The fixed part of the load surface on an indoor vehicle that carries 400 kg. Lift-out hatches fill its middle. Positions are in mm from the vehicle's centre, x along and y across.

- The cladding's outer faces are at x = ±750 and y = ±430; the deck ends flush with them.
- The hatches together cover x = -469.25 to 523.25 and y = ±288.25, and need an even gap of at least 1 mm.
- It lies on 40 mm wide steel tubes: side rails centred at y = ±408.5, inner rails at ±289, end rails at x = ±728.5, cross tubes at x = -470 and 524.
- The tubes have M4 threads at (±738, ±411), (±738, 0), (±250, ±415), and at x = -481, 27 and 535 with y = ±300.
- Loads slide on and off, so nothing may stand proud.
- One foot of a load puts down 975 N anywhere.
- It is wiped with a damp cloth daily, and hands touch its edges.
- 40 a year.

A flat frame of sheet does the job: 1500 x 860 mm, with one opening that leaves 1.5 mm round the hatches. It is laser cut from 304 stainless, which stands daily wiping without a coating that sliding loads would scratch.

The thickness comes from the widest field without a tube, 218.5 mm at the rear end. If a strip about 270 mm wide shares a foot's 975 N, 3 mm sheet sees 975 · 218.5 / 4 / (270 · 3² / 6) = 130 MPa and sags about 2 mm. That is below the yield of 304, some 200 MPa.

Three millimetres also take the countersinks. All sixteen M4 screws have flat heads in 9 mm seats, so they end flush.

The outer corners have a 4 mm radius. Outline and opening are chamfered 0.3 mm on both faces, for the hands that touch them.

The part in FreeCAD (millimetres):

```python
"""Deck."""

import FreeCAD as App
import Part
from FreeCAD import Vector

DECK_L = 1500
DECK_W = 860
DECK_T = 3
DECK_R = 4
SEAM = 1.5  # gap round each hatch
HATCH_X = (-470, -222, 140, 524)  # seams across the deck
HATCH_Y = 289
SCREW_INSET = 11  # from a seam to its screws
CORNER_SCREW = (738, 411)
EDGE_SCREW = (250, 415)
SUNK_HOLE, SUNK_D = 4.8, 9  # seat of an ISO 10642 M4 head
EDGE_BREAK = 0.3  # chamfer on both faces
BUTTON_HOLE = 22.3
SIDES = (-1, 1)


def grid(width, height, centre=(0, 0)):
    return [(centre[0] + a * width / 2, centre[1] + b * height / 2) for a in SIDES for b in SIDES]


FIELD_SCREWS_X = (HATCH_X[0] - SCREW_INSET, (HATCH_X[0] + HATCH_X[-1]) / 2, HATCH_X[-1] + SCREW_INSET)
DECK_SCREWS = [*grid(2 * CORNER_SCREW[0], 2 * CORNER_SCREW[1]), *grid(2 * EDGE_SCREW[0], 2 * EDGE_SCREW[1]),
               *[(s * CORNER_SCREW[0], 0) for s in SIDES], *[(x, s * (HATCH_Y + SCREW_INSET)) for x in FIELD_SCREWS_X for s in SIDES]]


def span(x0, x1, y0, y1, radius):
    """A rounded rectangle, by its edges, as thick as the deck."""
    block = Part.makeBox(x1 - x0, y1 - y0, DECK_T, Vector(x0, y0, -DECK_T))
    corners = [edge for edge in block.Edges if abs(edge.CenterOfMass.z + DECK_T / 2) < 0.01]
    return block.makeFillet(radius, corners)


def open_edges(plate):
    """The cut edges that a hand meets: all but those of small round holes."""
    flat = [edge for edge in plate.Edges if edge.BoundBox.ZLength < DECK_T / 2]
    return [edge for edge in flat if len(edge.Vertexes) > 1 or edge.Curve.Radius > BUTTON_HOLE]


part = span(-DECK_L / 2, DECK_L / 2, -DECK_W / 2, DECK_W / 2, DECK_R)
part = part.cut(span(HATCH_X[0] - SEAM / 2, HATCH_X[-1] + SEAM / 2, -HATCH_Y - SEAM / 2, HATCH_Y + SEAM / 2, 2))
part = part.makeChamfer(EDGE_BREAK, open_edges(part))

down = Vector(0, 0, -1)
screws = []
for x, y in DECK_SCREWS:
    screws.append(Part.makeCylinder(SUNK_HOLE / 2, DECK_T, Vector(x, y, 0), down))
    screws.append(Part.makeCone(SUNK_D / 2, 0, SUNK_D / 2, Vector(x, y, 0), down))

result = part.cut(screws)
Part.show(result)
```
